- The rear gate of a robot's battery drawer closes against the hull. This part gives its bolts something to hold in.
- It sits under the rear edge of the hull's 4 mm mild steel floor, whose underside is 190 mm above the ground.
- The floor is flat to 268 mm either side of the middle, where its bends begin.
- Four M10 × 20 bolts enter from behind, 180 mm above the ground, at 80 and 240 mm either side of the middle. Each passes a 2 mm washer and the 4 mm gate first.
- The gate's lower edge is 166 mm above the ground, and the part must stay hidden behind it.
- Load: 2.1 kN rearward, from a 210 kg drawer at 1 g.
- Road spray and stones strike from below. Quantity: 10 a year.

The bolts come in level with the ground, and the 4 mm edge of the floor is too thin to tap for M10, so I weld a solid bar beneath it. Square S235 bar, 20 mm across, needs only sawing, drilling and tapping.

Its middle lies 10 mm under the floor, exactly at bolt height. It ends 170 mm above the ground, 4 mm higher than the gate's edge. At 530 mm long it stops 3 mm short of the floor's bends on each side and lies flat for welding.

The four M10 threads go right through, so dirt can be pushed out. After washer and gate, 14 mm of each bolt engages. Shared evenly, the load is about 0.5 kN a bolt, which is small for that thread. The bar is painted with the hull, threads masked.

CAD program (build123d, mm):

```python
"""Gate bar. Welded under the rear edge of the hull's floor.

Drawn about its own middle, which lies 180 mm above the ground on the robot.
Here x points up, y runs across the robot and z points to the rear, along the bolts.
"""

from build123d import *

Z = Vector(0, 0, 1)
WAIST_X = 279
COVER_T = 2
TUB_X = WAIST_X - COVER_T
TUB_Z = 190
GATE_BAR = 20
GATE_BOLTS = [(x, TUB_Z - GATE_BAR / 2) for x in (-240, -80, 80, 240)]  # on the robot: across from its middle, up from the ground


def at(point, way):
    """A place whose z points along way."""
    return Location(Plane(Vector(point), z_dir=Vector(way)))


def pegs(d, points, way, length, mode=Mode.ADD):
    with Locations(*[at(point, way) for point in points]):
        Cylinder(d / 2, length, align=(Align.CENTER, Align.CENTER, Align.MIN), mode=mode)


def holes(d, points, way, depth):
    pegs(d, points, way, depth, Mode.SUBTRACT)


def through(d, points, thickness):
    """Holes through a plate that lies evenly about z = 0."""
    holes(d, [(x, y, -thickness / 2) for x, y in points], Z, thickness)


def bar(width, height, length):
    """Flat or square bar along y."""
    with BuildPart() as piece:
        Box(width, length, height)
    return piece.part


with BuildPart() as piece:
    add(bar(GATE_BAR, GATE_BAR, 2 * (TUB_X - 12)))
    through(10, [(0, x) for x, _ in GATE_BOLTS], GATE_BAR)

result = piece.part
```
